- Closes the round camera opening in the nose of a toy quadcopter sold without a camera.
- Datum: the opening's axis, and a plane across it 0.1 in front of the rear end of the upper housing's seat.
- Opening: 10.3 mm round, split level with the axis between an upper and a lower housing. The lower housing's edge ends 2.6 below the axis, and the opening has no bottom there.
- Upper housing: a slot 13.2 wide and 1.25 deep, from the axis to 1.6 above it, starting 0.1 behind the datum plane. A rib 4 mm wide stands 0.1 behind the plane, from 3.5 above the axis upward.
- Lower housing: a wall stands 1.2 in front of the plane, up to 1.65 below the axis.
- The housing's face is 2.05 in front of the plane; a folded arm passes 5.1 in front of the same plane.
- Fingers push on it. It must neither fall out nor go in.
- 200,000 a year, dropped in by hand.

With the housing split across the opening, the blank can be trapped and needs no glue or screw. I make it a small ABS cup, moulded with its open side to the rear.

The cup is 10.1 mm across, which leaves 0.1 mm all round, and 4 mm deep. Its face stands about 2 mm proud of the housing and still 1.1 mm short of the folded arm. The face is 1.05 mm thick and its edge is rounded by 0.4 mm.

Two ears make the rim 13 mm wide. They are 1.5 mm high and 1.05 mm thick, sit in the upper slot, and stop the blank from turning or falling out.

A finger's push goes to the rear rim: the rib backs it above. Below, the rim is cut back by 1.25 mm so that it bears on the lower wall instead of colliding with it.

The model, in build123d:

```python
"""Front blank. A cup along z, the opening's axis, with its face on top; z = 0 is the datum plane, and +y is up in the housing.
Two ears at the rim keep it in, and the upper and the lower housing back the rim."""

import math
from build123d import *

WALL = 0.95
DRAFT = 1.0
PLAY = 0.1  # over the lower housing's wall; half as much in front of it
SLOPE = math.tan(math.radians(DRAFT))
SEAM = 17.2
WING_UNDER = 14.6
BOX_L = 35.0
WING_FLOOR = WING_UNDER + WALL
BLANK_R, BLANK_FRONT, BLANK_L = 5.05, 20.3, 4.0
EAR_SPAN, EAR_H, BLANK_T = 13.0, 1.5, 1.05
BLANK_REAR = BLANK_L - BLANK_FRONT


def turned(profile, span=(0, 360)):
    """A profile of (radius, height) revolved about z."""
    with BuildPart() as solid:
        with BuildSketch(Plane.XZ.rotated((0, 0, span[0]))):
            Polygon(*profile, align=None)
        revolve(axis=Axis.Z, revolution_arc=span[1] - span[0])
    return solid.part


def drafted(r, start, end, span=(0, 360)):
    """A round of radius r at height start, narrowing by the draft toward height end."""
    return turned(((0, start), (r, start), (r - abs(end - start) * SLOPE, end), (0, end)), span)


def facing(start, end):
    """The plane at height start that looks toward height end."""
    return Plane(origin=(0, 0, start), x_dir=(1, 0, 0), z_dir=(0, 0, end - start))


def block(x, y, w, l, start, end, lean=DRAFT, r=0):
    """A block of w by l at height start, narrowing toward height end."""
    with BuildPart() as solid:
        with BuildSketch(facing(start, end).shift_origin((x, y, start))):
            RectangleRounded(w, l, r) if r else Rectangle(w, l)
        extrude(amount=abs(end - start), taper=lean)
    return solid.part


def blank_step():
    """The blank's lower rim is cut back, and bears on the lower housing's wall."""
    return block(0, WING_FLOOR + PLAY - SEAM - BLANK_R / 2, 3 * BLANK_R, BLANK_R, 0, BOX_L / 2 + BLANK_REAR + PLAY / 2)


face_r = BLANK_R - BLANK_L * SLOPE
with BuildPart() as blank:
    add(drafted(BLANK_R, 0, BLANK_L))
    fillet(blank.edges().sort_by(Axis.Z)[-1], 0.4)
    add(block(0, EAR_H / 2, EAR_SPAN, EAR_H, 0, BLANK_T, 0))
    add(drafted(face_r - WALL, 0, BLANK_L - BLANK_T), mode=Mode.SUBTRACT)
    add(blank_step(), mode=Mode.SUBTRACT)

result = blank.part
```
